Two short props keep a guitar's inner neck stick from bending toward the body's back.
- Each stands between the stick's underside, 20 mm wide, and a plywood pad, 40 mm across, that is glued to the back.
- The gap is 15.1 mm when the neck is at its nominal angle. The shims between the stick and the sound well above it are 3 mm thick then, but run from 0.5 to 5.5 mm to suit each neck, so the gap can lie anywhere from 12.6 to 17.6 mm.
- The nearer prop is 228 mm from the heel. The strings' moment at the heel, up to 45 N·m, puts up to 200 N on it, lengthwise.
- It is put in by hand through a 216 mm opening, last of all the frame's pieces, and must not rattle loose.
- 4,000 a year.

The load is pure compression and small, so the cheapest sound answer is a slice of beech dowel, sawn square at both ends. No machining is needed.

A diameter of 16 mm leaves 2 mm of the stick on either side, so the post needn't be placed exactly. Its section is 201 mm², and 200 N gives 1 MPa along the grain, far below what beech bears.

The length is 18 mm, 0.4 mm more than the largest gap. A post cut to the nominal gap, 15.1 mm, would be too short: in a larger gap it would miss the stick by up to 2.5 mm and prop nothing. The fitter shortens each post to suit its gap, wedges it tight and glues both ends, which takes up the variation between guitars and stops any rattle.

CAD program (CadQuery, mm):

```python
"""Post."""

import cadquery as cq

POST_D = 16
POST_L = 18  # as supplied; the fitter shortens it to suit the gap, 12.6 to 17.6

post = cq.Workplane("XY").circle(POST_D / 2).extrude(POST_L)

result = post
```
